- Seals the flat lid of an 89 V distribution box on a small aircraft against showers and condensation.
- Datum: the middle of the box. Its rim is 200 x 120 mm outside, with corners of radius 6, and 6 mm wide.
- In each corner, at x ±94, y ±54, the rim widens to an 11 mm round land. A collar 7 mm across stands 1.7 mm above it.
- Four screws pull the lid, a 4 mm sheet of ABS, down onto these collars.
- The box is opened for service, so the seal must recover and be used again.
- Inside the rim, all room belongs to cables and studs.
- 200 a year.

At the collars the lid stops 1.7 mm above the rim, so there thickness sets the squeeze. A 3 mm sheet of soft closed-cell EPDM sponge is pressed by 1.3 mm, or 43 %: enough to seal a printed rim, and little enough for the sponge to recover.

Between the screws a solid sheet does not seal. At 2 mm it is pressed by 0.3 mm, or 15 %, and solid EPDM of about 3.6 MPa then asks for 0.15 x 3.6 x 6 = 3.2 N per mm, or some 600 N on the 188 mm between two screws. Half the lid's width, 60 x 4 mm of ABS at 2300 MPa, already bows by 0.3 mm under 3 N, so the middle of the long sides stays unpressed and can let water in to the 89 V.

The sponge pushes back with only about 0.05 MPa, or 56 N on a long side. That is still too much for the ABS lid, which gives way by the whole 1.3 mm under 11 N, so with it the long sides can leak. The lid's designer is therefore asked for glass-epoxy sheet (FR4, about 22 000 MPa) in place of the ABS, also 4 mm thick and with the same outline and holes. That lid bows by 0.7 mm. Of the 1.3 mm squeeze at the collars 0.6 mm is left in the middle, a fifth of the thickness.

EPDM stands weather and ozone, and keeps its spring through repeated opening. The gasket is flat, so it is cut by laser from sheet, in one piece with no joint to leak.

Its outline copies the rim: 200 x 120 mm outside, 6 mm wide, with the round lands in the corners. Nothing hangs into the box.

Holes of 7.4 mm drop over the 7 mm collars, which locate the gasket while the lid goes on. Beside these holes 6 - 3.7 = 2.3 mm of rubber is left on the outside and 5.5 - 3.7 = 1.8 on the inside, so it still runs unbroken round each screw.

The part in FreeCAD (millimetres):

```python
"""Lid gasket."""

import FreeCAD as App
import Part
from FreeCAD import Vector

BOX = (200, 120, 68)
BOX_RIM = 6
BOX_POSTS = [(x, y) for x in (-94, 94) for y in (-54, 54)]
GASKET_T = 3  # soft closed-cell sponge, drawn before the lid squeezes it
LID_STOP = (7, 1.7)


def blank(body, holes):
    """A flat blank; holes by their diameter."""
    for d, points in holes.items():
        for x, y in points:
            body = body.cut(Part.makeCylinder(d / 2, thickness + 2, Vector(x, y, -1)))
    return body


def rim():
    length, width = BOX[:2]
    outer = Part.makeBox(length, width, thickness, Vector(-length / 2, -width / 2, 0))
    corners = [
        e for e in outer.Edges
        if e.BoundBox.ZLength > thickness / 2
    ]
    outer = outer.makeFillet(6, corners)
    opening = Part.makeBox(
        length - 2 * BOX_RIM,
        width - 2 * BOX_RIM,
        thickness + 2,
        Vector(-length / 2 + BOX_RIM, -width / 2 + BOX_RIM, -1),
    )
    posts = [Part.makeCylinder(5.5, thickness, Vector(x, y, 0)) for x, y in BOX_POSTS]
    return outer.cut(opening).multiFuse(posts).removeSplitter()


def gasket():
    return blank(rim(), {LID_STOP[0] + 0.4: BOX_POSTS})


thickness = GASKET_T

result = gasket().removeSplitter()
Part.show(result)
```
